Two rocking wheel carriers, one on each side of a delivery robot, need a common axis. This part provides it. Distances are from the robot's middle, along the axis.

- It is held in two steel lugs, 9.5 mm thick, centred at ±84.8 mm. Their 22 mm bores are reamed in line, and each lug has a 5.5 mm hole down through its upper rim at mid-thickness.
- It must slide in from one side through both lugs.
- Each carrier turns on two dry flanged bushes of 16 mm bore. Their outer faces lie at ±90.5 and ±116.5 mm.
- The carriers rock 5° each way and must not wander sideways by more than 0.3 mm. They come off outward for service.
- The floor pushes up with 330 N a side, acting at ±149 mm.
- Splashes of mopping water reach it. 1,000 a year.

One shaft through both lugs keeps the two carriers in line. It is turned from stainless steel 1.4057, quenched and tempered, then ground and left bright. Mopping water can rust C45 even when it is blacked, and rust on the journals would scour the dry bushes and make the carriers stiff.

The middle is 22 mm, less 0.03 mm of play, and passes both lugs. The ends step down to 16 mm journals for the bushes. The bending stress is greatest at the journal's root, 90.4 mm from the middle: 330 N x 58.6 mm = 19.3 N m. Over a section modulus of about 400 mm³ that is 48 MPa, low for this steel even with a sharp step.

The journals end at 116.6 mm, so a washer on each end leaves the carrier 0.2 mm of side play. M8 threads, 20 mm deep, take the washers' screws.

An M5 cross thread at each lug lets a screw pull the shaft upward, the way the floor loads it, so it cannot turn or rattle. Chamfers of 0.5 mm lead it into lugs and bushes.

The model, in CadQuery:

```python
"""Pivot shaft."""

import cadquery as cq

HEAVY_T = 9.53
TUBE_B = 19.05
LEAD_IN = 0.5  # chamfer of ends and bores that are fitted
SIDES = (-1, 1)
NOSE_POST_Y = 80
CARRIER_Y = 103.5
CARRIER_W = 24
BUSH_BORE = 16
BUSH_WALL = 1
SHAFT_D, SHAFT_PLAY, SHAFT_END_PLAY, SHAFT_THREAD, SHAFT_MOUTH = 22, 0.03, 0.2, 20, 8.8  # stainless 1.4057, ground to f7 and left bright
SHAFT_SHOULDER, SHAFT_END = (CARRIER_Y + e * (CARRIER_W / 2 + BUSH_WALL + SHAFT_END_PLAY / 2) for e in SIDES)
PIVOT_LUG_Y = NOSE_POST_Y + TUBE_B / 2 - HEAVY_T / 2  # welded to the chassis and to the back of a nose post; both are then reamed in line


r, journal = (SHAFT_D - SHAFT_PLAY) / 2, (BUSH_BORE - SHAFT_PLAY) / 2
half = [(r, SHAFT_SHOULDER - LEAD_IN), (r - LEAD_IN, SHAFT_SHOULDER), (journal, SHAFT_SHOULDER), (journal, SHAFT_END - LEAD_IN), (journal - LEAD_IN, SHAFT_END), (0, SHAFT_END)]
shaft = (
    cq.Workplane("XZ")
    .polyline([(x, -z) for x, z in half[::-1]] + half)
    .close()
    .revolve(360, (0, 0), (0, 1))
)
for end in ("<Z", ">Z"):
    shaft = shaft.faces(end).workplane(origin=(0, 0, 0)).cskHole(8, SHAFT_MOUTH, 90, depth=SHAFT_THREAD)

cross_holes = (
    cq.Workplane("XZ")
    .pushPoints([(0, s * PIVOT_LUG_Y) for s in SIDES])
    .circle(5 / 2)
    .extrude(SHAFT_D, both=True)
)

result = shaft.cut(cross_holes)
```
